A pair of these lugs takes the end of an actuator's 20 mm rod between them and passes its push, 85 N on each lug, to a 4.76 mm aluminium plate above. With the pin's axis as datum, the plate's underside is 13.7 mm up; its slot for each lug is 8.2 x 4.96 mm, centred 2.3 mm behind the pin and covered from above by another plate. Each lug holds a plastic bush of 8 mm outside diameter with a 12 mm flange. At one end of the stroke the lug's lower end points straight at a fixed wall 35 mm from the pin, and 25 mm must stay free for a finger. Volume is 1,200 lugs a year.

Finger room sets the lower end: the lug stops 9 mm below the pin, so 26 mm stays free in front of the wall. That still leaves 5 mm of metal under the 8 mm bush seat and backs the bush's 12 mm flange. Both lower corners have an 8 mm radius.

Above them the lug keeps its full length of 24 mm up to the footing. The push bends it very little there: 85 N x 13.7 mm / 457 mm3 = 2.6 N/mm2. The thickness of 4.76 mm therefore serves the bush and the weld more than strength.

It is laser-cut from 6061 aluminium. An 8 mm tab places it in the plate's slot and ends 1 mm below the covering plate, so the lug always seats on its shoulders. The seat has a lead-in on both faces, which lets one part serve left and right, and is reamed in line with the other lug's after welding.

The part in build123d (millimetres):

```python
"""Rod lug."""

from build123d import *

PLATE_T = 4.76
BRIDGE_T = 9.53
LEAD_IN = 0.4  # chamfer at the mouths of seats
ARM_L = 43
CRADLE_FOOT_Z = 36.5
CRANK_X, CRANK_Z = 40.5, 55
LUG_BACK, LUG_FRONT, LUG_NOSE, LUG_R = 10, 14, 9, 8  # from the pin
LUG_HOLE = 8
LUG_TENON = 8
LUG_TENON_ROOM = 1  # the bridge covers the lugs' slots, and their tabs end so far under it


def rounded(corners):
    """A face through corners (x, y, radius)."""
    with BuildSketch() as face:
        Polygon(*[(x, y) for x, y, _ in corners], align=None)
        for x, y, radius in corners:
            if radius:
                fillet(face.vertices().sort_by_distance((x, y, 0))[0], radius)
    return face.sketch


LUG_DROP = CRANK_Z - CRADLE_FOOT_Z - PLATE_T
BRIDGE_X = ARM_L - BRIDGE_T / 2


def lead_in_holes(places, d, lead_in=LEAD_IN):
    """Holes through a plate of which either face may lie outward."""
    for z, flip in ((PLATE_T, 0), (0, 180)):
        with Locations(*[Location((x, y, z), (flip, 0, 0)) for x, y in places]):
            CounterSinkHole(d / 2, d / 2 + lead_in, PLATE_T, 90)


outline = rounded([(-LUG_BACK, -LUG_NOSE, LUG_R), (LUG_FRONT, -LUG_NOSE, LUG_R), (LUG_FRONT, LUG_DROP, 0), (-LUG_BACK, LUG_DROP, 0)])
with BuildPart() as lug:
    with BuildSketch():
        add(outline)
        with Locations((BRIDGE_X - CRANK_X, LUG_DROP)):
            Rectangle(LUG_TENON, PLATE_T - LUG_TENON_ROOM, align=(Align.CENTER, Align.MIN))
    extrude(amount=PLATE_T)
    lead_in_holes([(0, 0)], LUG_HOLE)

result = lug.part
```
